- Spacer block between a gripper's top plate and its frame; 1,200 a year, four in each gripper.
- Below it: a steel box tube, 50.8 mm wide with walls of only 1.6 mm. The joint is permanent.
- Above it: an aluminium plate, 9.53 mm thick, with an 11 mm hole on the post's axis for an M10 × 30 screw. The plate must come off for repair.
- Load on each post: 540 N of pull, and 1.4 kN sideways when the gripper is turned hard, 180 mm from the turning axis.
- Hosed down with the gripper.

A 1.6 mm tube wall would dent under a small block in its middle. This post is therefore 50.8 mm wide, as wide as the tube, and stands on both of its upright webs.

Along the tube it measures 25.4 mm. It is also 25.4 mm high, so the M10 screw, after 9.53 mm of plate, finds 20 mm of thread, twice its diameter.

The block is sawn from 25.4 × 50.8 flat bar, then drilled and tapped right through. Mild steel welds to the tube without preheating, and the sawn faces need no milling. Post and frame are painted together after welding.

The model, in FreeCAD:

```python
"""Post."""

import FreeCAD as App
import Part
from FreeCAD import Vector

Z = Vector(0, 0, 1)
POST = (25.4, 50.8, 25.4)

post = Part.makeBox(*POST, Vector(-POST[0] / 2, -POST[1] / 2, 0))

# Threads stand at their major diameter.
post = post.cut(Part.makeCylinder(10 / 2, POST[2] + 4, Vector(0, 0, POST[2]), -Z))

result = post
Part.show(result)
```
